Two side frames of a laboratory robot reach forward over its open front and need a tie between their tips. The same piece holds a black strip at which a light curtain looks up, so it must stay straight.

Depths are from the inner face of the hood's front, heights from the hood's lower edge:
- The frames' inner faces are 892 mm apart. Each has two countersunk holes for M4 x 16 screws at depths 21 and 32, height 9.5. The frames are 8 mm thick.
- The strip is 876 mm long, 51 mm deep and 2 mm thick. It is glued on from below, level with the hood's lower edge.
- The hood's front should be backed up, as a user may lean on it with 100 N.
- A moving bridge passes above height 45; moving parts come to depth 60.
- 200 a year.

Straightness and a wide glue face both suggest a solid flat bar: aluminium 6061-T6, 892 x 40 x 15 mm, sawn to length and anodised.

It lies 2 mm above the hood's lower edge, which leaves just the strip's thickness. Its front face touches the inside of the hood, so a push on the hood goes into the bar's 40 mm width. Taken as a beam on simple supports it gives 100 x 892³ / (48 x 69,000 x 80,000) = 0.27 mm. Under its own 14 N it sags 0.17 mm, which the light curtain won't notice.

Each end has two M4 threads 10 mm deep; the screws reach 8 mm past the frame. They sit at mid-height, with 5.5 mm of metal above and below. The strip is deeper than the bar and stands out 11 mm behind it.

CAD program (OpenSCAD, mm):

```openscad
// Front rail, drawn where it sits in the machine: x = 0 is midway between the frames,
// y = -393 is the inner face of the hood's front (depth 0, growing with y),
// and z = 540 is the hood's lower edge (height 0).

$fn = 96;

PITCH = 0.7;  // M4, coarse
FRAME_X = 446;
HOOD_T = 3;
RECESS_Y = -396;
RAIL_BACK = -353;
RAIL_Z = 542;
RAIL_BOLTS = [[-372, 549.5], [-361, 549.5]];  // y, z
eps = 0.01;

function core(d, pitch) = round((d - pitch) * 20) / 20;

module block(xs, ys, zs) {
    translate([xs[0], ys[0], zs[0]])
        cube([xs[1] - xs[0], ys[1] - ys[0], zs[1] - zs[0]]);
}

// A cylinder that starts on the face at z = 0 and runs down into it.
module round_hole(d, length) {
    translate([0, 0, -length])
        cylinder(d = d, h = length + eps);
}

// A thread and the core hole under it: three pitches more.
module tap(d, depth, pitch) {
    round_hole(d, depth);
    round_hole(core(d, pitch), depth + 3 * pitch);
}

module rail() {
    difference() {
        block([-FRAME_X, FRAME_X], [RECESS_Y + HOOD_T, RAIL_BACK], [RAIL_Z, RAIL_Z + 15]);
        for (s = [-1, 1], p = RAIL_BOLTS)
            translate([s * FRAME_X, p[0], p[1]])
                rotate([0, s * 90, 0])
                    tap(4, 10, PITCH);
    }
}

rail();
```
